A wire feeder of 20 kg rides on a robot's elbow, but its screws miss the casting. The feeder has a flat base and four M8 screws on 80 mm (fore and aft) × 150 mm, centred 64 mm ahead of the elbow axis, which runs across the robot, and 15 mm to the right of the forearm's centre line. The casting's milled top has four M8 threads, 56 and 104 mm ahead, 42 mm to the right and 30 mm to the left. On the right a box rises from the casting 123 mm ahead of the axis. The feeder must lie flat on the adapter. Its 200 N tilts with the elbow, in spatter and dust. Yearly quantity: 600.

Two screw patterns that do not match call for an adapter plate. Its own screws must not lift the feeder, so they are countersunk, and this sets the thickness: an M8 countersunk head is 4.96 mm high and needs 6 mm of plate. The same 6 mm gives the feeder's M8 threads nearly five turns. The plate is 118 × 170 mm, 5 mm clear of the box, with 10 mm from the outer threads to the edge. On the right the feeder's screws hang 48 mm outside the shelf's. Half the weight there gives 100 × 48 / 493 = 10 MPa across the countersunk holes, low for S235. The blank is laser cut, drilled, sunk and tapped in a jig, tumbled and powder coated.

CAD program (CadQuery, mm):

```python
"""Feeder shelf. Its screws are sunk, so that the feeder lies flat."""

import cadquery as cq

CLEAR = 9
SUNK_HEAD = 17.9  # ISO 10642 M8
SHELF_X, SHELF_Y, SHELF_THICK = (0, 118), (-100, 70), 6

shelf = (
    cq.Workplane("XY", origin=(SHELF_X[0], SHELF_Y[0], 0))
    .box(SHELF_X[1] - SHELF_X[0], SHELF_Y[1] - SHELF_Y[0], SHELF_THICK, centered=False)
    .edges("|Z")
    .fillet(3)
)

# shelf screws
shelf = (
    shelf.faces(">Z")
    .workplane(origin=(80, -6, SHELF_THICK))
    .rarray(48, 72, 2, 2)
    .cskHole(CLEAR, SUNK_HEAD, 90)
)

# for the wire feeder; they lie beside the casting
shelf = (
    shelf.faces(">Z")
    .workplane(origin=(64, -15, SHELF_THICK))
    .rarray(80, 150, 2, 2)
    .hole(8)
)

result = shelf
```
